The collar is the nose of a robot tool changer's master half. It guides the locking cam and cages six balls. Heights (mm) are from the mating face, positive towards the tool.

Requirements:
- Sits in a Ø96 recess, 11 deep. The body has M4 threads at R40, 78/162/258/342°, and a Ø6 dowel at R40, 30°, reaching −1.
- Six M8 cap screws pass through at R40, from 0°, heads below the face.
- Cam: Ø44.46, sliding 12.5; a 44 × 2 O-ring at −7 seals it.
- Ø12 balls at +13, every 60° from 0°, move from R23.7 to R27.16. Without a tool the cam pushes them to R27.59; they must not fall out.
- Tool: Ø60 bore with a 2.2 × 45° mouth, then Ø70 room to +22.5.
- Two Ø6.02 pins press in at R41, 100° and 275°.
- Each ball pushes forward with 1,000 N; bending 157 N·m.
- 1,500 a year.

Balls bear hard on their holes and the cam slides in the bore, so the collar is 440C: turned, drilled and milled soft, hardened, then ground.

The boss is Ø59.9, for 0.1 play in the tool, and 21.5 high, which leaves 1 mm to the end of the room. Its R1.2 root clears the tool's 2.2 mouth. The Ø44.5 bore gives the cam 0.04 play and leaves a 7.7 wall.

Each ball hole is Ø12.1 and ends in a 14° cone that narrows to Ø11.3. The cone stops the ball at R27.86, 0.27 beyond the cam's farthest push, so the cam cannot jam a ball into it. The holes are wider inside than at their mouths, so a drill alone cannot make them: each is drilled Ø11.3 from outside, then milled to Ø12.1 and coned with a Ø10 cutter on a Ø8 neck, which reaches in through the hole opposite.

A groove 2.5 wide leaves 1.7 for the 2 mm O-ring, a squeeze of 15%. The flange is 11 thick; counterbores 8.2 deep sink the M8 heads and leave 2.8 under them. The pin holes go right through, so they can be ground.

The model, in OpenSCAD:

```openscad
// Ball collar. Its ground bore guides the cam and holds the rod seal.

$fn = 96;
BODY_FN = 144;
eps = 0.01;

CLEAR_M4 = 4.5;
CLEAR_M8 = 9;
EDGE = 0.5;
BREAK = 0.3;
FLANGE_D = 96;
FLANGE_T = 11;
SEAT_PLAY = 0.04;
BOLT_R = 40;
BOLT_ANGLES = [0:60:300];
BOLT_HEAD_D = 13.5;
BOLT_HEAD_L = 8.2;
DOWEL_ANGLE = 30;
DOWEL_D = 6;
DOWEL_PLAY = 0.02;
GROOVE_W = 2.5;
GROOVE_L = 1.7;
ROD_GROOVE_Z = -7;
BOSS_D = 60;
BOSS_H = 21.5;
BOSS_BORE_D = 44.5;
BOSS_NOSE = 1;
BOSS_ROOT = 1.2;
BOSS_PLAY = 0.1;
BALL_D = 12;
BALL_Z = 13;
BALL_HOLE_D = 12.1;
// each hole ends in a cone that keeps its ball in; the cam cannot drive a ball so far
LIP_R = 28.4;
LIP_SLOPE = 14;
LIP_D = 11.3;
BALL_ANGLES = [0:60:300];
CAM_PLAY = 0.04;
SCREW_ANGLES = [78, 162, 258, 342];
SCREW_HEAD_D = 7.5;
SCREW_HEAD_L = 4.2;
PIN_R = 41;
PIN_ANGLES = [100, 275];
PIN_D = 6;

FLANGE = FLANGE_D - SEAT_PLAY;
BOSS = BOSS_D - BOSS_PLAY;
CAM_D = BOSS_BORE_D - CAM_PLAY;
ROD_GROOVE_D = CAM_D + 2 * GROOVE_L;

module polar(radius, angles) {
    for (a = angles)
        rotate([0, 0, a]) translate([radius, 0, 0]) children();
}

// A solid of revolution from [radius, z] corners.
module turned(profile) {
    rotate_extrude() polygon(profile);
}

// A hole through the flange.
module hole(d) {
    translate([0, 0, -FLANGE_T - eps]) cylinder(d = d, h = FLANGE_T + 2 * eps);
}

module counterbore_hole(d, head_d, head_l) {
    hole(d);
    translate([0, 0, -head_l]) cylinder(d = head_d, h = head_l + eps);
}

module body() {
    turned([
        [FLANGE / 2 - EDGE, -FLANGE_T],
        [FLANGE / 2, EDGE - FLANGE_T],
        [FLANGE / 2, -BREAK],
        [FLANGE / 2 - BREAK, 0],
        // fillet at the root of the boss
        for (a = [270:-10:180])
            [BOSS / 2 + BOSS_ROOT * (1 + cos(a)), BOSS_ROOT * (1 + sin(a))],
        [BOSS / 2, BOSS_H - BOSS_NOSE],
        [BOSS / 2 - BOSS_NOSE, BOSS_H],
        [BOSS_BORE_D / 2 + BREAK, BOSS_H],
        [BOSS_BORE_D / 2, BOSS_H - BREAK],
        [BOSS_BORE_D / 2, BREAK - FLANGE_T],
        [BOSS_BORE_D / 2 + BREAK, -FLANGE_T]
    ], $fn = BODY_FN);
}

module ball_hole() {
    start = (BOSS_BORE_D - BALL_D / 2) / 2;
    end = LIP_R + (BALL_HOLE_D - LIP_D) / 2 / tan(LIP_SLOPE);
    turned([
        [0, start],
        [BALL_HOLE_D / 2, start],
        [BALL_HOLE_D / 2, LIP_R],
        [LIP_D / 2, end],
        [0, end]
    ]);
}

difference() {
    body();

    translate([0, 0, ROD_GROOVE_Z])
        cylinder(d = ROD_GROOVE_D, h = GROOVE_W, center = true, $fn = BODY_FN);

    for (a = BALL_ANGLES)
        translate([0, 0, BALL_Z]) rotate([0, 90, a]) ball_hole();

    polar(BOLT_R, BOLT_ANGLES)
        counterbore_hole(CLEAR_M8, BOLT_HEAD_D, BOLT_HEAD_L);
    polar(BOLT_R, SCREW_ANGLES)
        counterbore_hole(CLEAR_M4, SCREW_HEAD_D, SCREW_HEAD_L);
    polar(BOLT_R, [DOWEL_ANGLE])
        hole(DOWEL_D + DOWEL_PLAY);
    polar(PIN_R, PIN_ANGLES)
        hole(PIN_D);
}
```
